- Covers and holds the angle sensor's board at the ankle of a worn exoskeleton.
- Datum: centre of the board's underside; x forward, y up, z outward.
- Board: 16 mm across, 0.8 mm thick, lying on a flat mount at z = 0. It must not rattle, as its distance from the magnet below affects the reading.
- Two notches in its rim pass M2 screws at (±5.7, 6.5).
- Threads for those screws start 5.1 mm below the mount's face and are 2.9 mm deep. A moving part turns behind them, so no screw may come through.
- A lead 1.8 mm thick is soldered to the board near (0, 5.4) and leaves upward.
- Loads: knocks and handling only. Dry room.
- Make 12 a year.

The cover must press on the board, not on the mount. Its round recess is 16.3 mm across and only 0.6 mm deep, so the 0.8 mm board stands proud. The screws clamp the board's rim and leave a 0.2 mm gap around it.

Twelve small covers a year with pockets inside suit powder printing in PA12, which is also tough enough for knocks. The cover is 4 mm thick with a 1 mm roof. Above the board 2.4 mm stays free for the 1.8 mm lead, which leaves through a 2.2 mm channel and is set there with silicone.

Solid bosses of 3 mm radius stand round the screws. Their heads sit in counterbores, 2 mm above the cover's underside. An M2 × 10 screw then enters its thread by 10 − 2 − 0.2 − 5.1 = 2.7 mm, and ends 0.2 mm short of coming through. But such a screw may be 0.29 mm too long, and printed parts vary too. So push each screw through cover, board and mount before fitting, and file it back if it stands out of the mount by more than 2.7 mm. The outer edges have a 0.4 mm chamfer.

CAD program (OpenSCAD, mm):

```openscad
// Encoder cover. z = 0 is its own underside, 0.2 mm above the board's underside.

$fn = 96;
eps = 0.01;

CLEAR_M2 = 2.4;
PRINT_PLAY = 0.3;
MOUNT_R = 9.5;
COVER_T = 4;
BOARD_D = 16;
BOARD_T = 0.8;
ENCODER_SCREWS = [for (x = [-5.7, 5.7]) [x, 6.5]];
COVER_SEAT = 2;
COVER_GAP = 0.2;  // the cover bears on the board's rim, not on the mount
LEAD_WAY = 2.2;
CHAMFER = 0.4;

r = MOUNT_R;

// A round corner post, chamfered at the top.
module post(x, y, radius) {
    translate([x, y, 0]) {
        cylinder(r = radius, h = COVER_T - CHAMFER);
        translate([0, 0, COVER_T - CHAMFER])
            cylinder(r1 = radius, r2 = radius - CHAMFER, h = CHAMFER);
    }
}

module body() {
    bevel = tan(22.5);  // from a 45 degree corner to the centre of its 1 mm radius

    hull() {
        for (side = [-1, 1]) {
            post(side * (r - 3 - bevel), 1 - r, 1);
            post(side * (r - 1), 3 - r + bevel, 1);
        }
        post(r - 1, r, 1);
        post(1.5 - r, r + 1 - 1.5, 1.5);
    }

    // the raised corner beside the lead
    hull() {
        post(5, 0, 1);
        post(r - 1, 0, 1);
        post(r - 1.5, r + 3 - 1.5, 1.5);
        post(5, r + 3 - 1, 1);
    }
}

module pocket() {
    difference() {
        circle(BOARD_D / 2 - 0.8);
        for (p = ENCODER_SCREWS)
            translate(p) circle(3);
    }
    translate([-5 / 2, 0]) square([5, BOARD_D / 2]);
    translate([-LEAD_WAY / 2, 0]) square([LEAD_WAY, 2 * r]);  // the lead is set in here with silicone
}

difference() {
    body();

    translate([0, 0, -eps])
        cylinder(d = BOARD_D + PRINT_PLAY, h = BOARD_T - COVER_GAP + eps);

    translate([0, 0, -eps])
        linear_extrude(COVER_T - 1 + eps) pocket();

    for (p = ENCODER_SCREWS)
        translate(p) {
            translate([0, 0, -eps]) cylinder(d = CLEAR_M2, h = COVER_T + 2 * eps);
            translate([0, 0, COVER_SEAT]) cylinder(r = 2.1, h = COVER_T - COVER_SEAT + eps);
        }
}
```
